This is the end piece of a satellite's tallest fixed antenna. It closes a plastic tube that holds a small helix working at 1.75 to 2.3 GHz, and that helix radiates out through the end piece.

Taking the tube's end face as datum, the tube is 84 mm outside and 74 mm inside, and the bore stays open for 150 mm. The helix begins deeper than that. Air in the bore escapes at the other end.

The antenna is slender and sways at launch, so keep the end light. Count on 20 g in any direction. In orbit it sees vacuum, sunlight and deep cold. The joint is never opened again. We need five a year.

The signal has to pass through, so metal is out. PA6 bar is transparent enough and turns easily, and at five a year a mould would never pay.

A spigot of 73.8 mm diameter and 12 mm length drops into the 74 mm bore and leaves 0.1 mm all round for glue. The shoulder is 84 mm wide, flush with the tube. From there the piece runs straight for 25 mm, then tapers to 12 mm diameter at 130 mm.

It weighs about 0.29 kg, so 20 g pulls with 57 N. Over the spigot's 2,780 mm² of glue that is 0.02 MPa.

Solid, it would weigh about 0.47 kg and miss the call for a light end: 0.18 kg of that can go. So the piece is bored out from behind, 60 mm in diameter and 55 mm deep from the spigot's end face. That leaves at least 5 mm of wall, and the bore is cut in the same chucking as the spigot, so two chuckings still do. Its air leaves through the tube. Loss in the nylon has to be measured with the helix in place.

The model, in CadQuery:

```python
"""Antenna point."""

import cadquery as cq

BOND = 0.1
POINT_L = 130
POINT_SPIGOT = (74, 12)
POINT_BORE = (60, 55)  # from the spigot's end face; it keeps the end light
EDGE = 0.5  # chamfer

POINT = [
    (POINT_BORE[0] / 2, -POINT_SPIGOT[1]),
    (POINT_SPIGOT[0] / 2 - BOND - EDGE, -POINT_SPIGOT[1]),
    (POINT_SPIGOT[0] / 2 - BOND, -POINT_SPIGOT[1] + EDGE),
    (POINT_SPIGOT[0] / 2 - BOND, 0),
    (42, 0),
    (42, 25),
    (6, POINT_L),
    (0, POINT_L),
    (0, POINT_BORE[1] - POINT_SPIGOT[1]),
    (POINT_BORE[0] / 2, POINT_BORE[1] - POINT_SPIGOT[1]),
]


def make_antenna_point():
    return cq.Workplane("XZ").polyline(POINT).close().revolve(360, (0, 0), (0, 1))


result = make_antenna_point()
```
